- 4,000 a year, two per robot.
- This is the outboard half of the guard round a driven wheel, and the widest point of an indoor robot. It must come off to reach the wheel.
- Coordinates in mm from the guard's axis: y up, z outward from the robot's middle.
- Inboard half: rim radius 106 at z 152; two bosses, 5.8 across, for 2.9 mm screws, tips at z 142, at (±67, 61).
- Wheel: tyre 130 across, outer face z 159, axis 27 behind the datum and 10 below, rising 2 and dropping 7 on its spring. The axle ends at z 162.5.
- The base's underside is at y −48; the guard ends level with it.
- Width limit: z 185.
- It takes scuffs from door frames.

Width is precious here, so the axle's end sets the depth. With a 2.5 mm wall and the outer face at z 166, the inside lies at 163.5, 1 mm clear of the axle. The piece is a 14 mm deep dish of moulded ABS, drawn along the axle with 1.5° of draft. Its outer edge is rounded to 10 mm so that it slides off door frames.

Two screw wells reach 10 mm past the rim to the bosses of the inboard half. Each has a 7.4 mm bore for the screw's head, and a short collar that slips 1.2 mm over the boss and locates the cover before the screw goes in. With the wheel fully up, the wells still keep 9 mm from the tyre.

The dish is cut off at y −48, level with the underside. A ring and seven short slots, 0.8 mm deep, decorate the face and leave 1.7 mm of wall.

The model, in CadQuery:

```python
"""Outer wheel cover."""

import math
import cadquery as cq

WALL = 2.5
SHELL_DRAFT, BOSS_DRAFT = 1.5, 0.6
BOSS_D = 5.8
WELL_BORE, WELL_WALL, NEST, NEST_PLAY = 7.4, 1.5, 1.2, 1  # a screw's well, whose tip nests over the boss
CLEAR = {2.9: 3.6, 3: 3.4, 3.5: 4, 4: 4.5, 5: 5.5, 8: 8.4}
PAN_Z = 27
COVER_Z = 75
COVER_R = 106
COVER_SPLIT = 152
COVER_OUT = 166
COVER_OUT_EDGE = 10
COVER_JOINT = 142
COVER_SCREWS = [(-67, 61), (67, 61)]
COVER_RING, COVER_DISC, COVER_RIBS = 75, 66, (7, 7, 26)


def slope(degrees):
    return math.tan(math.radians(degrees))


def rod(at, d, length, draft):
    """A round bar up from a point; with draft it grows along its way."""
    cone = cq.Solid.makeCone(d / 2, d / 2 + length * slope(draft), length, cq.Vector(*at), cq.Vector(0, 0, 1))
    return cq.Workplane(obj=cone)


def outer_cover_skin(wall=0.0):
    """A drum from the covers' split to a face, cut off level at the height of foot."""
    below = 1 if wall else 0
    foot = PAN_Z - COVER_Z - below
    above_foot = cq.Workplane("XY", origin=(0, foot, 0)).box(
        3 * COVER_R, 3 * COVER_R, 2 * COVER_OUT, centered=(True, False, False)
    )
    return (
        rod((0, 0, COVER_SPLIT - below), 2 * (COVER_R - wall), COVER_OUT - COVER_SPLIT - wall + below, -SHELL_DRAFT)
        .faces(">Z")
        .edges()
        .fillet(COVER_OUT_EDGE - wall)
        .intersect(above_foot)
    )


cover = outer_cover_skin().cut(outer_cover_skin(WALL))

# The wells end in the wall, and stand out past the parting plane
tip = COVER_JOINT - NEST
floor = COVER_JOINT + WALL
for x, y in COVER_SCREWS:
    cover = cover.union(rod((x, y, tip), WELL_BORE + 2 * WELL_WALL, COVER_OUT - WALL / 2 - tip, BOSS_DRAFT))
for x, y in COVER_SCREWS:
    cover = cover.cut(rod((x, y, floor), WELL_BORE, COVER_OUT + 1 - floor, BOSS_DRAFT))

screw_holes = (
    cq.Workplane("XY", origin=(0, 0, COVER_JOINT - 1))
    .pushPoints(COVER_SCREWS)
    .circle(CLEAR[2.9] / 2)
    .extrude(WALL + 2)
)
nests = (
    cq.Workplane("XY", origin=(0, 0, COVER_JOINT))
    .pushPoints(COVER_SCREWS)
    .circle((BOSS_D + NEST_PLAY) / 2)
    .extrude(-(NEST + 1))
)
cover = cover.cut(screw_holes).cut(nests)

count, pitch, long = COVER_RIBS
ring = cq.Workplane("XY", origin=(0, 0, COVER_OUT)).circle(COVER_RING).circle(COVER_DISC).extrude(-0.8)
ribs = (
    cq.Workplane("XY", origin=(0, -long / 4, COVER_OUT))
    .rarray(pitch, pitch, count, 1)
    .slot2D(long, pitch / 2, 90)
    .extrude(-0.8)
)

result = cover.cut(ring).cut(ribs)
```
